- Keeps a small loudspeaker in its seat inside a toy's head.
- Datum: the plane of two boss tops, midway between them. The bosses are 4.6 mm across, 39 mm apart, and stand on the speaker's side of the plane.
- Fixings available: 2.3 × 8 mm tapping screws with 4.4 mm heads, one into each boss.
- The speaker's magnet, 13.5 mm across, lies in the middle, 2 mm beyond the plane. A self-adhesive foam disc, 11 mm across and 3 mm thick, goes between.
- The speaker's seat is a ring 31 mm across between the bosses.
- In a fall from 850 mm the speaker's 5.5 g, stopped within 2 mm, pushes back with about 23 N.
- The toy sings, so nothing may buzz. 60,000 a year.

A bar across the two bosses is the shortest way to press on the magnet. It is injection moulded in ABS, 48 × 12 mm, with a flat face toward the speaker for the foam. The 3 mm foam has 2 mm of room, so it stays squeezed by a third, which holds the speaker without a buzz.

A flat 1.6 mm strip would bend easily over the 39 mm span. A rim 1.2 mm thick and 3 mm high round the far side turns it into a shallow tray. With 23 N in the middle the moment is 23 × 39 / 4 = 224 N mm, and the stress at the rim's edge is about 20 MPa, roughly half of what ABS bears.

The screw heads sit inside the rim on the 1.6 mm floor, which leaves 6.4 mm of each screw in its boss. Two collars, 2 mm high, slip over the bosses and centre the bar before the screws go in.

The part in CadQuery (millimetres):

```python
"""Speaker clamp."""

import math
import cadquery as cq

RIB = 1.2
DRAFT, BUTTON_DRAFT = 0.5, 1  # degrees: on the outside of the collars; on the bar and its rim
LEAN = math.tan(math.radians(DRAFT))
INNER_BOSS = (4.6, 1.8)
INNER_HOLE = 2.5
CLAMP_X, CLAMP, CLAMP_T, CLAMP_RIB_H, CLAMP_COLLAR = 19.5, (48, 12), 1.6, 3, 2


def rounded(length, width, radius):
    """A rectangle with round corners."""
    return cq.Sketch().rect(length, width).vertices().fillet(radius)


def collar(x, rim, boss_d):
    """A ring on a face, which centres on the top of a boss."""
    inner, outer = boss_d / 2 + 0.1, boss_d / 2 + RIB
    return (
        cq.Workplane("XZ")
        .polyline([(inner, 0), (outer + rim * LEAN, 0), (outer, rim), (inner + 0.15, rim)])
        .close()
        .revolve(360, (0, 0, 0), (0, 1, 0))
        .translate((x, 0, 0))
    )


def make_speaker_clamp():
    """A bar with a stiffening rim, which presses a cushion onto the speaker's magnet; it lies on its bosses at z = 0, and two collars centre on them."""
    bar = (
        cq.Workplane("back")
        .placeSketch(rounded(*CLAMP, 3))
        .extrude(CLAMP_T + CLAMP_RIB_H, taper=BUTTON_DRAFT)
    )
    recess = (
        cq.Workplane("XY", origin=(0, 0, -CLAMP_T - CLAMP_RIB_H))
        .placeSketch(rounded(*[side - 2 * RIB for side in CLAMP], 3 - RIB))
        .extrude(CLAMP_RIB_H, taper=BUTTON_DRAFT)
    )
    return (
        bar.cut(recess)
        .union(collar(CLAMP_X, CLAMP_COLLAR, INNER_BOSS[0]))
        .union(collar(-CLAMP_X, CLAMP_COLLAR, INNER_BOSS[0]))
        .copyWorkplane(cq.Workplane("XY"))
        .pushPoints([(CLAMP_X, 0), (-CLAMP_X, 0)])
        .hole(INNER_HOLE)
    )


result = make_speaker_clamp()
```
